- Job: seat a 170 g battery under the flat frame plate of a small quadcopter and keep it from sliding. Without a battery, the aircraft stands on these pads.
- Two per aircraft, one on each side of the strap, the second turned by 180°. One shape must serve both: 4,000 a year.
- Datum: centre of the plate, y away from the strap.
- The strap covers y = 0 to 10 mm. From y = 10.5 to 39 the plate is at least 36 mm wide and solid, but for the screws and, at the place with four screw heads, two slots of 6 x 1.4 mm at (±14.75, 31.8). Tabs of the frame's side plates stand in these slots, flush with the plate's underside.
- Screw heads, 5.7 mm across and 1.65 mm high, stand out of the plate at (±15.25, 15.25) and, at one of the two places, at (±14.75, 26).
- The battery must not touch the heads.
- Load: in hard turns the rotors lift the plate, and the battery pulls away from it with 10 N, which the strap takes. The strap presses the battery on both pads. The pads also take landings on grass or concrete.

The pad has to grip, cushion and stand higher than the screw heads. EPDM rubber does the first two outdoors. At 3 mm thick it rises 1.35 mm past the heads.

It is a flat outline, so a steel-rule die cuts it from self-adhesive sheet, which holds it to the plate. The pad runs from y = 11, 1 mm clear of the strap, to y = 36. It is 34 mm wide, and 22.6 mm where it passes screws. These notches leave at least 0.55 mm round every head. The pad lies over the two slots, where the tabs are flush and don't lift it. Both pairs of notches are in every pad, though one place needs only the first pair; that keeps it to one die and one spare.

Corners are rounded by 1.5 mm, so that no sharp inner corner starts a tear. About 680 mm² remains. In hard turns the battery pulls away with 10 N, so the strap must press it on the pads with more than that, or they lose their grip. A strap that presses with 20 N puts 10 N on each pad, only 0.015 MPa.

The model, in build123d:

```python
"""Battery pad. One lies ahead of the strap and one behind it"""

from build123d import *

PAD_T, PAD_W, PAD_WAIST, PAD_R = 3, 34, 22.6, 1.5  # the pack's seat, higher than the screw heads beside it
PAD_ROWS = (11, 18.7, 22.6, 29.5, 36)  # narrow and wide by turns


def outline(corners):
    """A polygon through (x, y, radius), each corner rounded by its radius."""
    with BuildSketch(mode=Mode.PRIVATE) as sketch:
        Polygon(*[c[:2] for c in corners], align=None)
        for x, y, radius in corners:
            if radius:
                fillet(sketch.vertices().sort_by_distance((x, y, 0))[0], radius)
    return sketch.sketch


def both_sides(flank):
    """A row of corners, and its mirror image about x = 0."""
    return flank + [(-x, *rest) for x, *rest in flank[::-1]]


def pad_corners():
    """The battery pad's outline, notched for the screw heads."""
    halves = (PAD_WAIST / 2, PAD_W / 2)
    return both_sides([(halves[k % 2], y, PAD_R) for k in range(len(PAD_ROWS) - 1) for y in PAD_ROWS[k:k + 2]])


with BuildPart() as pad:
    with BuildSketch():
        add(outline(pad_corners()))
    extrude(amount=PAD_T)

result = pad.part
```
